- Lid of a countertop toaster. Warm exhaust air flows beneath it, and a folded wire loading rack lies on it between meals.
- Datum: centre plane x 0, front y 0, counter z 0.
- It rests on supports at z 409 and closes the casing to x ±144, y 418.
- The front cheeks lean back 32° from y 0, z 294, and end 116 mm up that slope. The lid continues their face. The bread opening between them is 188 mm wide.
- Side covers: outer faces at x ±143, top edges at z 406. The lid must hide these edges.
- Exhaust slots in the back reach up to z 380 and must stay open.
- Fixing points for 4.2 mm tapping screws: on top at x ±110, y 105; at the rear at x ±118, z 396.
- The shop has little time for welding and polishing corners. Yearly need: 3,000.

Since polishing time is short, I fold every edge and weld none. The lid is one piece of 1 mm stainless 304, laser cut and bent on a press brake.

The front bends down by 58° into a brow about 21 mm long, which carries on the line of the cheeks. Its crest has a 6 mm inside radius. Between the cheeks, the brow's lower edge turns inward by 7 mm, which stiffens it and keeps a raw edge away from hands at the bread opening.

The side skirts lie outside the side covers and reach down to z 387 at the rear, overlapping them by 19 mm. Where they meet the cheeks they are 10 mm deep. The rear skirt also stops at z 387, 7 mm above the highest exhaust slot. Four 5 mm holes pass the screws.

The model, in CadQuery:

```python
"""Top cover."""

from math import cos, radians, sin, tan
import cadquery as cq

T, R = 1, 1.5
B = R + T  # from a square corner to the start of its bend
LIP = 10
CLEAR = 5
HALF, MOUTH, DEPTH = 144, 94, 418  # half of the width, half of the mouth
KNEE_Z = 294
TOP_Z = 410
SLOPE, SEAM = 32, 116  # lean of the upper cheeks, and their length up to the top cover
SKIRT_Z, CREST_R = 387, 6


def on_slope(along, depth=0):
    """(y, z) so far up the sloping cheek, and so deep under its face."""
    s, c = sin(radians(SLOPE)), cos(radians(SLOPE))
    return along * s + depth * c, KNEE_Z + along * c - depth * s


ROOF_TABS = (105, 320)


def setback(angle, radius=R):
    return (radius + T) * tan(radians(abs(angle) / 2))


def on_arc(centre, radius, angle):
    """The point of a bend at this angle around its centre."""
    return centre[0] + radius * cos(radians(angle)), centre[1] + radius * sin(radians(angle))


x, angle = HALF - B, 90 - SLOPE
crest = (TOP_Z - KNEE_Z) / cos(radians(SLOPE))
front, rear = on_slope(crest)[0] + setback(angle, CREST_R), DEPTH - B
edge = crest - setback(angle, CREST_R)  # where the brow leaves the crest's bend

# Rear flange, roof and crest
rear_bend = (rear, TOP_Z - B)
crest_bend = (front, TOP_Z - T - CREST_R)
cover = (
    cq.Workplane("YZ")
    .moveTo(DEPTH, SKIRT_Z)
    .lineTo(DEPTH, TOP_Z - B)
    .threePointArc(on_arc(rear_bend, B, 45), (rear, TOP_Z))
    .lineTo(front, TOP_Z)
    .threePointArc(on_arc(crest_bend, CREST_R + T, 90 + angle / 2), on_slope(edge))
    .lineTo(*on_slope(edge, T))
    .threePointArc(on_arc(crest_bend, CREST_R, 90 + angle / 2), (front, TOP_Z - T))
    .lineTo(rear, TOP_Z - T)
    .threePointArc(on_arc(rear_bend, R, 45), (DEPTH - T, TOP_Z - B))
    .lineTo(DEPTH - T, SKIRT_Z)
    .close()
    .extrude(x, both=True)
)

# Brow, and the lip along the mouth
brow = (
    cq.Workplane("YZ")
    .polyline([on_slope(edge), on_slope(SEAM), on_slope(SEAM, T), on_slope(edge, T)])
    .close()
    .extrude(x + R - 0.1, both=True)
)
lip_bend = on_slope(SEAM, B)
lip = (
    cq.Workplane("YZ")
    .moveTo(*on_slope(SEAM))
    .threePointArc(on_arc(lip_bend, B, 90 + angle + 45), on_slope(SEAM - B, B))
    .lineTo(*on_slope(SEAM - B, 7))
    .lineTo(*on_slope(SEAM - R, 7))
    .lineTo(*on_slope(SEAM - R, B))
    .threePointArc(on_arc(lip_bend, R, 90 + angle + 45), on_slope(SEAM, T))
    .close()
    .extrude(MOUTH - 1, both=True)
)
cover = cover.union(brow).union(lip)

# Side skirts
skirt = [(rear, TOP_Z - B), on_slope(crest - B / cos(radians(SLOPE))), on_slope(SEAM), on_slope(SEAM, LIP), (rear, SKIRT_Z)]
side_bend = (x, TOP_Z - B)
side = (
    cq.Workplane("XZ", origin=(0, rear, 0))
    .moveTo(x, TOP_Z)
    .threePointArc(on_arc(side_bend, B, 45), (HALF, TOP_Z - B))
    .lineTo(HALF - T, TOP_Z - B)
    .threePointArc(on_arc(side_bend, R, 45), (x, TOP_Z - T))
    .close()
    .extrude(rear - front)
    .union(cq.Workplane("YZ", origin=(HALF - T, 0, 0)).polyline(skirt).close().extrude(T))
)
cover = cover.union(side).union(side.mirror("YZ"))

# Screw holes
back_holes = (
    cq.Workplane("XZ", origin=(0, DEPTH, 0))
    .pushPoints([(side * 118, SKIRT_Z + 9) for side in (1, -1)])
    .circle(CLEAR / 2)
    .extrude(2 * T)
)
roof_holes = (
    cq.Workplane("XY", origin=(0, 0, TOP_Z))
    .pushPoints([(side * 110, ROOF_TABS[0]) for side in (1, -1)])
    .circle(CLEAR / 2)
    .extrude(-2 * T)
)
result = cover.cut(back_holes).cut(roof_holes)
```
